Rain must not enter a plywood box through the joint round its lid. The lid drops into an opening of 162 by 900 mm. Round its lower edge runs a rebate, 5 mm high, whose inner wall measures 156 by 894 mm. Your part fills the rebate and seals sideways against the walls of the box.

The lid comes off for service from time to time, and the seal has to stay on it. There is no pressure, only rain, salt spray and splashed cooling water, with the robot in any attitude. The walls are painted wood and may be a few tenths of a millimetre out. We need 6 a year.

Uneven painted wood needs something soft that doesn't soak up water: closed-cell EPDM sponge.

The gap is (162 − 156)/2 = 3 mm. I make the ring 4.5 mm wide, so it is squeezed by a third. A few tenths of error in the walls then still leave it pressed. Its inside is 156 by 894 mm, to lie snug on the rebate's wall, where it is glued. The outside is 165 by 903 mm when free.

The height is 5 mm, the rebate's own, so it is cut straight from 5 mm sheet. Cut in one piece it has no joint to leak at the corners, and a laser needs no die for six rings.

The model, in CadQuery:

```python
"""Lid gasket. Sponge, glued into the lid's rebate; it seals against sides and ends."""

import cadquery as cq

BOX_W = 198
BOX_FRONT = -628
BOX_REAR = 308
PANEL_T = 18
PANEL_L = BOX_REAR - BOX_FRONT - 2 * PANEL_T
PANEL_W = BOX_W - 2 * PANEL_T
BOX_MID = (BOX_FRONT + BOX_REAR) / 2
LID_REBATE = 3
LID_GASKET = (4.5, 5)


def lid_rim(width):
    """A band of this width round the floor of the lid's rebate."""
    w, length = PANEL_W - 2 * LID_REBATE, PANEL_L - 2 * LID_REBATE
    return (
        cq.Workplane("XY")
        .center(0, BOX_MID)
        .rect(w + 2 * width, length + 2 * width)
        .rect(w, length)
    )


result = lid_rim(LID_GASKET[0]).extrude(LID_GASKET[1])
```
